Two equal halves close face to face round the mechanism of an eight-channel pipette's tip row. Design one. Heights count from the frame's lower face.

- Eight cones, pitch 9 mm: 3.8 mm thick below a 7.6 × 9.6 × 1.5 mm flange that rests at 2 mm, rises 1 mm, then stops. Above it, a 5.3 mm barrel with a 6.1 mm bead, and a 7.4 mm spring that ends at 11.5 mm.
- Piston bar, 66.4 × 9.6 mm: slides between 24 and 48.5 mm without turning.
- Guide bush: 6.6 mm spigot, 2 mm long, under a 15.8 mm flange at 51.5 mm.
- Coupler: 16 mm, turning; groove 13.6 mm across, 2.7 mm high, from 63 mm.
- Casing spring, 24.9 mm outside, stands at 69.5 mm.
- Room: 71 × 16.8 mm, 28 mm deep at the neck.
- Load: 50 N up on the row.
- Opens for cleaning; 121 °C steam.
- 20,000 a year.

Neither the cones' beads nor the grooved coupler could be threaded into a one-piece frame, so it closes round them.

A 1.5 mm plate carries the rails. Holes of 4.1 mm in the lower rail and 5.6 mm in the centre rail guide each cone with 0.15 mm a side. Ledges 1 mm above the flanges stop them after their 1 mm of travel. The plates stand 10 mm apart, which leaves the piston bar 0.2 mm a side and keeps it from turning.

The upper rail centres the guide bush. Above it, half a neck holds a rib 2.5 mm high that runs in the coupler's groove. Loading tips with 50 N shears the rib at only 50 / (π × 16.2 × 2.5) = 0.4 MPa. The neck ends in a 25 mm flange for the casing spring.

Each half has a peg and two clearance holes on one side, and a socket and two pilot holes on the other. One mould therefore makes both. Glass-filled PP takes tapping screws and withstands steam.

CAD program (CadQuery, mm):

```python
"""Frame half."""

from math import radians, tan
import cadquery as cq

DRAFT = 0.6
PLAY = 0.3  # on the diameter, between mouldings that run on each other
CONE_GIVE = 1
CHANNELS = [9 * (k - 3.5) for k in range(8)]  # pitch 9, for 96-well plates
FRAME_Z, FRAME_HALF, FRAME_Y, ROOM_Y, RAIL = 36.5, 35.1, 6.5, 5, 2
MID_RAIL, TOP_RAIL, FRAME_TOP = 48, 86, 106
FRAME_SCREWS = [(27, 56.8), (12, 99)]
PEG = (9, 56.8)
SWIVEL_D = 16
SWIVEL_PLAY = 0.16
SWIVEL_RIB_Z = 99.5
SWIVEL_RIB = 2.5
CONE_FLANGE = 1.5
BARREL_D = 5.3
BUSH_D = 6.6
PILOT_D = 1.8
CLEARANCE_D = 2.4


def lean(length, taper=DRAFT):
    """What a drafted wall moves in over this length."""
    return abs(length) * tan(radians(taper))


def boss(d, y0, y1, x, z):
    """A round drafted boss or hole: d across at depth y0 behind the parting plane, narrowing toward y1."""
    way = cq.Vector(0, -1 if y1 > y0 else 1, 0)
    length = abs(y1 - y0)
    return cq.Workplane(obj=cq.Solid.makeCone(d / 2, d / 2 - lean(length), length, cq.Vector(x, -y0, z), way))


def pad(w, h, y0, y1, z, x=0):
    """A rectangular drafted pad: w by h at depth y0 behind the parting plane, narrowing toward y1."""
    plane = cq.Plane(origin=(x, -y0, z), xDir=(1, 0, 0), normal=(0, -1 if y1 > y0 else 1, 0))
    return cq.Workplane(plane).rect(w, h).extrude(abs(y1 - y0), taper=DRAFT)


def bores(d, z0, z1, points):
    """Straight upright holes from z0 to z1."""
    return cq.Workplane("XY", origin=(0, 0, z0)).pushPoints(points).circle(d / 2).extrude(z1 - z0)


# a plate with three rails and half a neck, open toward +y, that faces its twin
mid, top, rib, neck = (z - FRAME_Z for z in (MID_RAIL, TOP_RAIL, SWIVEL_RIB_Z, FRAME_TOP))
floor, stop, r = top + RAIL, RAIL + CONE_FLANGE + CONE_GIVE, (SWIVEL_D + SWIVEL_PLAY) / 2
lug_x, lug_z = FRAME_SCREWS[1]

part = (
    cq.Workplane("XY", origin=(0, 0, top + 1)).circle(SWIVEL_D / 2 + 2).extrude(neck - top - 1)
    .union(cq.Workplane("XY", origin=(0, 0, neck - RAIL)).circle(12.5).extrude(RAIL))
    .intersect(cq.Workplane("XY", origin=(0, -10, 60)).box(30, 20, 40))
)

# a web and a rib tie the upper bosses to the neck
part = part.union(pad(2 * lug_x, neck - floor, 0, RAIL, (neck + floor) / 2 - 1))
part = part.union(pad(2 * lug_x, 2.4, 0, FRAME_Y, lug_z - FRAME_Z))
part = part.union(pad(2 * FRAME_HALF, top + 1.5, ROOM_Y, FRAME_Y, (top + 1.5) / 2))
for z, thick, end in ((0, RAIL, 0), (stop, mid - stop + 1, 4), (mid, RAIL, 0), (top, 1.5, 0)):  # rails, and the cones' stop
    part = part.union(pad(2 * FRAME_HALF, thick, ROOM_Y, end, z + thick / 2))
part = part.union(pad(2 * FRAME_HALF - 0.1, 1.2, 0, FRAME_Y, floor - 0.6))
for way in (-1, 1):
    part = part.union(pad(1.6, 30, ROOM_Y, 0, top - 14, x=way * (FRAME_HALF - 0.8)))  # the bar's guide
    for x, z in (*FRAME_SCREWS, PEG):
        y0, y1 = (0, FRAME_Y) if z > TOP_RAIL else (ROOM_Y, 0)
        part = part.union(boss(4.7, y0, y1, way * x, z - FRAME_Z))

for d, way in ((CLEARANCE_D, 1), (PILOT_D, -1)):
    points = [(way * x, z - FRAME_Z) for x, z in FRAME_SCREWS]
    part = part.cut(cq.Workplane("XZ").pushPoints(points).circle(d / 2).extrude(FRAME_Y))
part = part.union(boss(2.4, 0, -2, PEG[0], PEG[1] - FRAME_Z))
part = part.cut(boss(2.55, 0, ROOM_Y, -PEG[0], PEG[1] - FRAME_Z))

channels = [(x, 0) for x in CHANNELS]
part = part.cut(bores(4.1, -1, RAIL + 0.5, channels))
part = part.cut(bores(BARREL_D + PLAY, mid - 0.5, mid + RAIL + 0.5, channels))
part = part.cut(bores(BUSH_D + SWIVEL_PLAY, top - 1, floor, [(0, 0)]))

swivel_room = (
    cq.Workplane("XZ")
    .polyline([
        (0, floor), (r + 0.2, floor), (r + 0.2, floor + 2.4), (r, floor + 2.6), (r, rib), (7, rib),
        (7, rib + SWIVEL_RIB), (r, rib + SWIVEL_RIB), (r, neck), (0, neck),
    ])
    .close()
    .revolve(360, (0, 0, 0), (0, 1, 0))
)
result = part.cut(swivel_room)
```
